A router's control cabinet has one side that faces the working head, and this is that wall. Datum: its outer face, its lower edge and its middle from front to back.

- Stands on a plinth 1,230 deep; the roof lies on it 1,848 above.
- Front and back sheets, 2 mm thick, lie flush with the cabinet's front and back and end 30 short of this wall's outer face. All are welded.
- A mounting plate with the electrical gear, about 80 kg together, is welded to its inside along two upright lines at ±520, from 135 to 1,735 up.
- The head passes 100 away and throws fine dust at it. No cable or air needs to pass here.
- 120 a year.

As nothing has to pass through this wall, it gets no opening: that is the surest seal on the side where the dust flies.

It is 2 mm DC01 sheet, laser cut and folded on the brake, 1,230 mm deep and 1,848 high. Both upright edges are turned in by 30 mm. These returns do two jobs. They stiffen the long edges of a large thin sheet, and they meet the front and back sheets edge to edge. The cabinet's corners are then clean folds, and the welds lie on the flat, where they are easy to dress before coating.

The gear's 80 kg hangs on two lines of weld 1,600 mm long. It pulls down mainly in the plane of the sheet, where 2 mm is ample. In return the mounting plate braces the wall along those two lines, 95 mm from its upright edges. The 1,040 mm of flat sheet between them stays unbraced and can drum, but no gear hangs on it.

The part in CadQuery (millimetres):

```python
"""Right cabinet side, drawn lying on its outer face: y runs up the wall from its lower edge, z into the cabinet."""

import cadquery as cq

SHEET = 2  # thickness
CABINET_Y = (125, 1355)
CABINET_Z = (260, 2213)
PLINTH_H = 105
RETURN = 30
CABINET_L = CABINET_Y[1] - CABINET_Y[0]
WALL_Z = CABINET_Z[0] + PLINTH_H
WALL_H = CABINET_Z[1] - WALL_Z


def cabinet_side():
    inside = (
        cq.Workplane("XY", origin=(0, 0, SHEET))
        .box(CABINET_L - 2 * SHEET, WALL_H, RETURN - SHEET, centered=(True, False, False))
        .edges("|Y and <Z")
        .fillet(SHEET)
    )
    return (
        cq.Workplane("XY")
        .box(CABINET_L, WALL_H, RETURN, centered=(True, False, False))
        .edges("|Y and <Z")
        .fillet(2 * SHEET)
        .cut(inside)
    )


result = cabinet_side()
```
